- Tightens a soft sealing ferrule on the plastic outlet line of a UV flow cell.
- Datum: the mouth of the connector below; heights count up from it, on the line's axis.
- Connector: male thread M8 x 1 from the mouth down to -5.5, then a shoulder 13 mm across at -7. It is held with an 11 mm spanner, and the nut should take the same one.
- Ferrule: 6.1 mm across, its top at +2.5 when tight. The nut pushes on that top.
- Line: 3.2 mm outside, runs straight up through the nut.
- Pressure up to 1 bar, which pushes the line out with less than 1 N.
- A control knob beside it leaves a radius of 20 mm.
- Sugar and salt solutions; often undone for cleaning.
- One per instrument, 120 a year.

With under 1 N on the line, the nut only has to squeeze a soft ferrule. Acetal is strong enough, does not corrode, and can be undone often. It is turned and tapped from bar, then two flats are milled.

The body is 13 mm across and 11 high, with flats 11 apart for the connector's spanner. At the flats 1.5 mm of wall remains outside the M8 thread.

Tight, the nut's lower edge stands at -6.5. That is 0.5 mm above the shoulder, so the ferrule takes the force and not the shoulder. The whole 5.5 mm of the connector's thread is then engaged.

Above the thread is a chamber 7 mm wide, in which the ferrule has play. Its roof is 2 mm thick and presses on the ferrule's top; a 3.4 mm hole lets the line through.

The part in CadQuery (millimetres):

```python
"""Connector nut. Its lower edge is at z = 0, which is -6.5 from the connector's mouth when tight."""

import cadquery as cq

FITTING_D = 13
FITTING_NUT_H = 11
OUTLET_D = 3.2


def spanner_flats(height):
    return cq.Workplane("XY").box(2 * FITTING_D, 2 * 5.5, height, centered=(True, True, False))


def bore(diameter, depth):
    """A round hole up from the lower edge."""
    return cq.Workplane("XY").circle(diameter / 2).extrude(depth)


room = FITTING_NUT_H - 2
nut = (
    cq.Workplane("XY")
    .circle(FITTING_D / 2)
    .extrude(FITTING_NUT_H)
    .faces("<Z")
    .edges()
    .chamfer(0.4)
    .faces(">Z")
    .edges()
    .chamfer(0.8)
    .cut(bore(8, room - 2))
    .cut(bore(7, room))
    .cut(bore(OUTLET_D + 0.2, FITTING_NUT_H))
    .intersect(spanner_flats(FITTING_NUT_H))
)

result = nut
```
